- Holds a drive gearmotor in the side rail of a small combat robot.
- Datum: motor axis, at the rail's outer face.
- Rail: HDPE, 9.5 mm thick, reaching 15.9 mm above and below the axis. The gearmotor passes through a 23 mm hole; a notch for its leads reaches 14.5 mm forward of the axis.
- Gearbox: 22 mm body, front face level with the datum face, 8 mm pilot standing out 2 mm, two M3 threads 6 mm deep at 8.5 mm before and behind the axis.
- A 19 mm pulley turns on the output shaft, its nearest point 4.6 mm out from the rail.
- Loads: 0.28 N m peak torque; 25 N from the motor's own mass in a 40 g landing.
- Motor and holder come out together, from outside.
- Six a year.

A flat plate across the 23 mm hole does the job. It is 31.8 mm square, as high as the rail, and covers the lead notch too.

Four M3 screws at 22.6 mm pitch sit in the corners, 16 mm from the axis, where the plastic under the plate is widest. Peak torque puts only 0.28 / (4 x 0.016) = 4.4 N on each. The 4.6 mm corner radius is concentric with the holes.

The plate is 3.42 mm stock, which leaves 1.2 mm to the pulley. The gearbox's screw heads can't stand proud there, so their two holes are countersunk, as are the four in the corners. An M3 x 8 screw then reaches 4.6 mm into the gearbox's 6 mm threads.

6061 aluminium is cut by laser, with the centre bore left undersize. The bore is reamed to 8 mm, because the pilot centres the motor in it, and the screw holes are drilled in a jig.

CAD program (build123d, mm):

```python
"""Motor plate."""

from build123d import *

RIGHT, LEFT = -1, 1
SIDES = (RIGHT, LEFT)
RAIL_H = 31.8
M3_CLEAR = 3.4
M3_SINK = 6.8
PLATE_T = 3.42  # stock aluminium plate
MOTOR_PLATE_R, MOTOR_PLATE_PITCH = 4.6, 22.6
MOTOR_PLATE_SCREWS = [(u * MOTOR_PLATE_PITCH / 2, v * MOTOR_PLATE_PITCH / 2) for u in SIDES for v in SIDES]
GEARBOX_PILOT_D = 8
GEARBOX_SCREWS = [(u * 8.5, 0) for u in SIDES]

with BuildPart() as plate:
    with BuildSketch():
        RectangleRounded(RAIL_H, RAIL_H, MOTOR_PLATE_R)
    extrude(amount=PLATE_T)
    Hole(GEARBOX_PILOT_D / 2)
    with Locations(*[(x, y, PLATE_T) for x, y in MOTOR_PLATE_SCREWS + GEARBOX_SCREWS]):
        CounterSinkHole(M3_CLEAR / 2, M3_SINK / 2, counter_sink_angle=90)

result = plate.part
```
